The rocker is the moving half of an exoskeleton's ankle: it carries the foot plate and swings 15 degrees each way in a fork 24 mm wide inside. From the ankle axis, forward and up, the 4 mm foot plate is held on the inner face by M5 screws at (±11, -41) and 6 mm spring pins at (±24, -33). Two bushes, 23 mm outside and 11.5 long with 30 x 1.5 mm flanges, run on the fork's pin. Take a line rising rearward at 27 degrees with the ankle upright: an 18 mm spring stands square on it 53.5 mm out, its end 2 mm above; a flat-tipped M8 stop screw points up at it 56 mm out, set 9 to 24 mm below; with the toes 15 degrees down, a fixed stop must meet the rocker 36 to 43 mm out, 6 mm above its own line. The foot brings 120 N m onto the screw and 60 N m sideways; 200 are needed a year.

120 N m on a screw 56 mm out is 2.1 kN, so the rocker needs a stout tail and is milled from 7075 plate. Beside the hub the tail is 13.8 mm deep and 20.8 wide: 2,140 N x 36 mm / 660 mm³ = 117 MPa. 

The thickness follows from the fork: 20.8 plus two 1.5 mm flanges is 23.8 mm, which leaves 0.2 mm of play. The 40 mm hub leaves 17 mm beside the bushes: 60,000 / 1,230 = 49 MPa sideways.

Under the tail, a crown of 20 mm radius keeps the contact near the middle of the screw's flat tip as the angle changes. On top, a pocket 18.5 mm wide and 4 mm deep holds the spring.

The foot spreads to 64 mm to take the pins, 48 mm apart, so each carries 2.5 kN. The holes go right through and the pocket is central, so one piece fits either ankle.

The model, in CadQuery:

```python
"""Ankle rocker. Carries the foot plate; the spring presses on its tail and lifts the toes."""

import math

import cadquery as cq

ANKLE_BUSH = (20, 23, 11.5, 30)  # ISO 3547: bore, outside, length, flange
ROCKER_T, ROCKER_HUB, ROCKER_FILLET = 20.8, 20, 8  # the hub lies inside the link's fork
TAIL_ANGLE, TAIL_R = 27, 56  # the rocker's tail points up and back
TAIL_LOW, CROWN_R, CROWN_HALF = -7.8, 20, 8  # its underside is crowned, and meets the middle of the stop's tip at every setting
SPRING_D = 18
SPRING_SEAT = 2
SPRING_R = 53.5  # from the ankle's axis
STIRRUP_Y, STIRRUP_HALF = -33, 32
STIRRUP_HOLES = [(x, STIRRUP_Y - 8) for x in (-11, 11)]
STIRRUP_PINS, STIRRUP_PIN = [(-24, STIRRUP_Y), (24, STIRRUP_Y)], (6, 18)  # they take the ankle's moment


def tail(x, y):
    """A point of the ankle, given across and along its spring."""
    a = math.radians(-TAIL_ANGLE)
    return (x * math.cos(a) - y * math.sin(a), x * math.sin(a) + y * math.cos(a))


def on_hub(offset):
    """How far along a line the hub's rim lies, for a line at this offset from the axis."""
    return math.sqrt(ROCKER_HUB**2 - offset**2)


def upright_edges(body, points):
    """The upright edges of a body at the points."""
    edges = body.edges("|Z")
    return body.newObject(
        [edges.edges(cq.selectors.NearestToPointSelector((x, y, 0))).val() for x, y in points]
    )


half = [
    (ROCKER_HUB - 1, 0),
    (ROCKER_HUB - 1, -17),
    (STIRRUP_HALF, STIRRUP_Y + 7),
    (STIRRUP_HALF, STIRRUP_Y - 8),
    (17, STIRRUP_Y - 15),
]
plate = (
    cq.Workplane("XY")
    .polyline(half + [(-x, y) for x, y in half[::-1]])
    .close()
    .extrude(ROCKER_T / 2, both=True)
)
arm = (
    cq.Workplane("XY")
    .moveTo(*tail(-TAIL_R - CROWN_HALF, -7))
    .radiusArc(tail(-TAIL_R + CROWN_HALF, TAIL_LOW), -CROWN_R)
    .lineTo(*tail(0, TAIL_LOW))
    .lineTo(*tail(0, 6))
    .lineTo(*tail(-TAIL_R - CROWN_HALF, 6))
    .close()
    .extrude(ROCKER_T / 2, both=True)
)
rocker = (
    cq.Workplane("XY")
    .circle(ROCKER_HUB)
    .extrude(ROCKER_T / 2, both=True)
    .union(plate)
    .union(arm)
)

inside = [
    *[(s * (ROCKER_HUB - 1), y) for s in (-1, 1) for y in (-17, -on_hub(ROCKER_HUB - 1))],
    tail(-on_hub(6), 6),
    tail(-on_hub(TAIL_LOW), TAIL_LOW),
    tail(-TAIL_R + CROWN_HALF, TAIL_LOW),
]
outside = [
    *[(s * x, y) for s in (-1, 1) for x, y in half[2:]],
    tail(-TAIL_R - CROWN_HALF, 6),
    tail(-TAIL_R - CROWN_HALF, -7),
]
rocker = upright_edges(rocker, inside).fillet(ROCKER_FILLET)
rocker = upright_edges(rocker, outside).fillet(2)

rocker = (
    rocker.faces(">Z")
    .workplane(origin=(0, 0, 0))
    .hole(ANKLE_BUSH[1])
    .pushPoints(STIRRUP_HOLES)
    .hole(5)
    .pushPoints(STIRRUP_PINS)
    .hole(STIRRUP_PIN[0])
)

seat = (
    cq.Workplane(cq.Plane(origin=(*tail(-SPRING_R, 6), 0), xDir=(0, 0, 1), normal=(*tail(0, 1), 0)))
    .circle((SPRING_D + 0.5) / 2)
    .extrude(-(6 - SPRING_SEAT))
)

result = rocker.cut(seat)
```
